The carriage of a plasma and flame cutter needs protection on the side toward the torches, which work some 600 to 920 mm away. That side is 490 mm long and 266 high, with a 45 degree slope from 108 mm up at the front and a 36 mm bevel at the top rear. Taking its lower front corner as datum, spacers 10 mm long with M4 threads stand at (34, 28), (458, 28), (190, 240) and (440, 240). A sliding arm, 45 mm wide and 98 high, comes through with its lower front corner at (385, 54); screw heads 5 mm high on its back and on its top pass too. Guide rollers and rods down to 25 mm below the datum also want cover. One per machine, 60 a year.

Radiant heat and spatter come from one side, so a flat sheet held off the housing is enough. The 10 mm gap lets air carry off what the sheet absorbs.

I take 1.9 mm stainless 304 and polish it: a bright face throws radiation back, and there is no paint to burn. It is laser cut and needs no bend.

The outline follows the housing, but its lower edge hangs 47 mm below the datum, which covers the rollers and rods. The window is 56 x 110 mm. It leaves 4 mm in front of the arm and under it, 8 above, and 7 behind so that the 5 mm screw heads pass. The window is closed all round, so the shield goes on over the arm's tip before the torch head is fitted.

Four 4.5 mm holes take the M4 screws. Nothing else passes through the sheet, so it has no other holes: even a 9 mm one near the bottom would only let spatter in. Corners are rounded to 4 mm and both faces' edges are broken, since the sheet stands free where hands reach.

The part in FreeCAD (millimetres):

```python
"""Heat shield."""

import FreeCAD as App
import Part
from FreeCAD import Vector

BAR_16 = 15.875
BAR_19 = 19.05
CLEARANCE = {3: 3.4, 4: 4.5, 5: 5.5, 6: 6.6, 8: 9, 10: 11, 12: 13.5}
SHIM_T = BAR_19 - BAR_16
TRESTLE_TOP = 830
SLEEPER_TOP = TRESTLE_TOP + BAR_16
TRACK_Z = SLEEPER_TOP + SHIM_T
ROD_V = 68
GROOVED_DROP = 17
CARRIAGE_Y = 1360
CARRIAGE_Z = TRACK_Z + ROD_V + GROOVED_DROP
COVER_L = 490
COVER_H = 266
COVER_KNEE = 108
COVER_BEVEL = 36
COVER_SLOPE = COVER_H - COVER_KNEE
COVER_PROFILE = [(0, 0), (0, COVER_KNEE), (COVER_SLOPE, COVER_H), (COVER_L - COVER_BEVEL, COVER_H), (COVER_L, COVER_H - COVER_BEVEL), (COVER_L, 0)]
SHIELD_DROP = 47
SHIELD_T = 1.9
SHIELD_STUDS = ((34, 28), (458, 28), (190, 240), (440, 240))
ARM_Y = 1745
ARM_Z = 988
ARM_W = 45
ARM_H = 98
ARM_WINDOW = (ARM_Y - 4 - CARRIAGE_Y, ARM_Z - 4 - CARRIAGE_Z, ARM_W + 11, ARM_H + 12)  # corner, width, height


def round_corners(plate, radius):
    """Fillet the edges that run through the thickness of a plate."""
    return plate.makeFillet(radius, [e for e in plate.Edges if e.BoundBox.ZLength > SHIELD_T / 2])


y, z, width, height = ARM_WINDOW
points = [Vector(u, v or -SHIELD_DROP, 0) for u, v in COVER_PROFILE[::-1]]
outline = Part.makePolygon(points + points[:1])
shield = round_corners(Part.Face(outline).extrude(Vector(0, 0, SHIELD_T)), 4)

window = round_corners(Part.makeBox(width, height, SHIELD_T, Vector(y, z, 0)), 3)
shield = shield.cut(window)
for u, v in SHIELD_STUDS:
    shield = shield.cut(Part.makeCylinder(CLEARANCE[4] / 2, SHIELD_T, Vector(u, v, 0)))

result = shield
Part.show(result)
```
